The shoulder harness of a back support rides on a plate that slides along six flat spring stacks. Two bridges behind the stacks hold the plate to them. Design the bridge, for 20 a year.

The bridges sit 44.5 mm above and below the plate's middle. From the middle of a bridge's foot, on the plate's rear face (x right, y along the springs, z rearward):

- The stacks fill x = ±45.6 and z = 2.8 to 15.4. Two flat PTFE liners, each 2 mm thick and 26 mm high, lie behind them and need backing. Above and below y = ±9.2 they have ears that reach x = ±51.1. A third liner like them lies on the plate, ahead of the stacks.
- At each side stands a PTFE liner 2 mm thick, 18 mm high and 19 mm deep, with its inner face at x = ±46.05.
- M4 × 12 countersunk screws come through the 5 mm plate at (±51.85, ±5).
- A cover leaves 112 mm of width and 24.8 mm of depth.
- The harness pulls the plate forward with 240 N. If it tilts, one bridge takes it all.

The pull drags the bridge onto the stacks, so it works as a beam between two posts. I mill it in one piece from 6061-T6 bar: a joint at the corners would be the weak place, and two set-ups suffice.

The bar is 5 mm thick and 26 mm high, to back the flat liners fully. With 240 N spread over the stacks it carries about 3.5 N m, or 32 MPa.

The clear depth is 19.4 mm. The posts are 7.4 mm wide, which leaves 1.7 mm beside each M4 thread, and the whole is 111.1 mm wide inside the cover. They are only 18 mm high, as high as the side liners, so that ears on the flat liners can reach round them. The screws go 7 mm into threads 10 mm deep. The rear corners are rounded to R4.

CAD program (build123d, mm):

```python
"""Guide bracket."""

from functools import cache
from build123d import *

SIDES = LEFT, RIGHT = -1, 1
BEAM_T = 1.8
BEAM_W = 11.1
BEAMS, MOST_BEAMS = 7, 8  # to a stack; each beam fewer than eight takes a spare liner in the bridge
STACK = BEAMS * BEAM_T
BACK_PITCH = 16
BACK_STACKS = [(i - 2.5) * BACK_PITCH for i in range(6)]
THREAD = {3: (0.5, 2.5, 3.4), 4: (0.7, 3.3, 4.5), 5: (0.8, 4.2, 5.5)}
BLIND = {"tab": 7, "cover": 11, "belt": 11.5, "hanger": 10, "leg cover": 7, "leg clamp": 7.6, "guide": 10, "pin": 10}
RUN_OUT = 2
LINER_T, GUIDE_PLAY, SIDE_PLAY, LINER_FIT = 2, 0.8, 0.5, 0.2  # the straps pull the rear liners onto the stacks, so the play lies ahead
GUIDE_H, POST_W, GUIDE_BAR, GUIDE_R = 26, 7.4, 5, 4
POST_H = 18
POST_SCREW_Y = 5
LINERS = 2 + MOST_BEAMS - BEAMS  # one ahead of the stacks, and the others behind them
GUIDE_DEPTH = STACK + GUIDE_PLAY + LINERS * LINER_T
BACK_SPAN = BACK_STACKS[-1] + BEAM_W / 2 + SIDE_PLAY  # half the clear width
BELOW, ABOVE = (Align.CENTER, Align.CENTER, Align.MAX), (Align.CENTER, Align.CENTER, Align.MIN)
FLIP = Rot(0, 180, 0)


def tapped(d, depth):
    """Blind threads at the current locations, with the tap drill's run-out."""
    pitch, drill, _ = THREAD[d]
    Cylinder(d / 2, depth, align=BELOW, mode=Mode.SUBTRACT)
    Cylinder(drill / 2, depth + RUN_OUT * pitch, align=BELOW, mode=Mode.SUBTRACT)


def guide_inside(span):
    return span + LINER_T + LINER_FIT / 2


def guide_screws(span, y=0):
    return [(sx * (guide_inside(span) + POST_W / 2), y + sy * POST_SCREW_Y) for sx in SIDES for sy in SIDES]


def guide(span):
    """A bridge over the stacks; it stands on the plate at z = 0."""
    with BuildPart() as bridge:
        Box(2 * (guide_inside(span) + POST_W), GUIDE_H, GUIDE_DEPTH + GUIDE_BAR, align=ABOVE)
        fillet(bridge.edges().filter_by(Axis.Y).group_by(Axis.Z)[-1], GUIDE_R)
        Box(2 * guide_inside(span), GUIDE_H, GUIDE_DEPTH, align=ABOVE, mode=Mode.SUBTRACT)
        with Locations(*[(0, s * GUIDE_H / 2) for s in SIDES]):
            Box(4 * span, GUIDE_H - POST_H, GUIDE_DEPTH, align=ABOVE, mode=Mode.SUBTRACT)
        with Locations(*[Pos(x, y) * FLIP for x, y in guide_screws(span)]):
            tapped(4, BLIND["guide"])
    return bridge.part


@cache
def make_guide_bracket():
    return guide(BACK_SPAN)


result = make_guide_bracket()
```
